A dome-shaped laser scanner looks out of a robot's plastic nose. It needs a holder that keeps rain out; we build 10 a year. Depths run inward from the nose's front face.

- Nose: a 93 mm round opening, 44 mm deep to its flat rear face.
- Behind it come a rubber washer, 1.6 mm when pressed, and a 6 mm thick ring nut, M92 x 1.5.
- Scanner: 86 mm diameter. Its foot rests 56 mm deep, and its body ends 3 mm in front of the nose, where the dome begins.
- The foot has four M4 threads on a 60 mm circle, and two cables of 5 and 3 mm leave near its centre.
- An O-ring, 82 x 2.5 mm, sits on an 82.4 mm step at the foot. It must go in undamaged.
- The holder has to be kept from turning while the nut is tightened.

Everything here is round and the O-ring needs a smooth bore, so the holder is a cup turned from 6061-T6 and anodised.

The bore is 86.4 mm. Over the 82.4 mm step that leaves 2.0 mm for the 2.5 mm cord, a squeeze of 20%. At the mouth the bore opens to 88 mm over 2.2 mm, a 20° lead-in that presses the ring together gradually.

A 102 x 3 mm rim bears on the nose and ends level with the scanner's body. The 92 mm outside leaves a 2.8 mm wall. Its thread covers the last 20 mm, from 40 mm inward, so the nut at 45.6 to 51.6 mm always finds full thread.

The 4 mm floor has four 4.5 mm screw holes and a 24 mm hole for the cables. Four 3 mm holes in the rim take a pin spanner that holds the cup still.

The O-ring keeps rain out of the cup, but not out of the joint between cup and nose. The rim sits dry and its pin holes go right through, so water reaches the 0.5 mm gap round the cup; the washer covers the nose's rear face, but a dry thread would lead water on through the nut. So the thread is sealed with neutral-curing silicone. The washer goes on first, since it would wipe the sealant off; then the thread is coated all round, from the washer to 52 mm inward, and the nut is tightened while the sealant is wet. The scanner still comes out forward with the nut left in place.

The part in build123d (millimetres):

```python
"""Scanner cup.

z = 0 is the nose's front face and z points out of the nose, so the brief's depths are negative here.
"""

import math
from build123d import *

SCANNER_D = 86
RING_D = 102
CUP_D = 92
CUP_L = 60
CUP_FLOOR = 4
SCANNER_CIRCLE = 60
CUP_PIN_D, CUP_PIN_CIRCLE = 3, 96
RING_LEAD_IN = (0.8, 2.2)  # wide and long: the O-ring enters the cup over 20 degrees
CLEAR = {3: 3.4, 4: 4.5, 5: 5.5, 6: 6.6, 8: 9, 10: 11}
DOWN = (Align.CENTER, Align.CENTER, Align.MAX)
CUT = Mode.SUBTRACT
Z = Vector(0, 0, 1)


def sin(degrees):
    return math.sin(math.radians(degrees))


def cos(degrees):
    return math.cos(math.radians(degrees))


def circle_of(d, count, start=0):
    return [(d / 2 * cos(start + 360 * k / count), d / 2 * sin(start + 360 * k / count)) for k in range(count)]


def outline(points, plane=Plane.XY, corner=0):
    with BuildSketch(plane) as sketch:
        with BuildLine():
            Polyline(*points, close=True)
        make_face()
        if corner:
            fillet(sketch.vertices(), corner)
    return sketch.sketch


def steps(start, *lands, mode=Mode.ADD):
    """Turned diameters from z = start on: each land is (diameter, z at which it ends)."""
    points, z = [(0, start)], start
    for d, end in lands:
        points += [(d / 2, z), (d / 2, end)]
        z = end
    revolve(outline([*points, (0, z)], Plane.XZ), Axis.Z, mode=mode)


def lead_in(part, size, *rims):
    """Chamfers the round edges given as (diameter, z)."""
    edges = part.edges().filter_by(GeomType.CIRCLE)
    chamfer([e for e in edges if any(abs(2 * e.radius - d) < 0.08 and (e.arc_center - Z * z).length < 0.01 for d, z in rims)], size)


def holes(d, points, z, depth=None):
    """Holes down from the face at z; to z = 0 if no depth is given."""
    with Locations(*[(*p, z) for p in points]):
        Cylinder(d / 2, depth or z, align=DOWN, mode=CUT)


SCANNER_HOLES = circle_of(SCANNER_CIRCLE, 4, 45)

bore, (flare, lead) = SCANNER_D + 0.4, RING_LEAD_IN
with BuildPart() as part:  # thread M92 x 1.5 at the closed end, sealed with silicone under the nut
    steps(-CUP_L, (CUP_D, 0), (RING_D, 3))
    steps(-CUP_L, (24, CUP_FLOOR - CUP_L), (bore, 3), mode=CUT)
    with Locations((0, 0, 3)):
        Cone(bore / 2, bore / 2 + flare, lead, align=DOWN, mode=CUT)
    lead_in(part, 1, (RING_D, 3), (CUP_D, -CUP_L))
    holes(CLEAR[4], SCANNER_HOLES, CUP_FLOOR - CUP_L, CUP_FLOOR)
    holes(CUP_PIN_D, circle_of(CUP_PIN_CIRCLE, 4, 45), 3)  # for a pin spanner

result = part.part
```
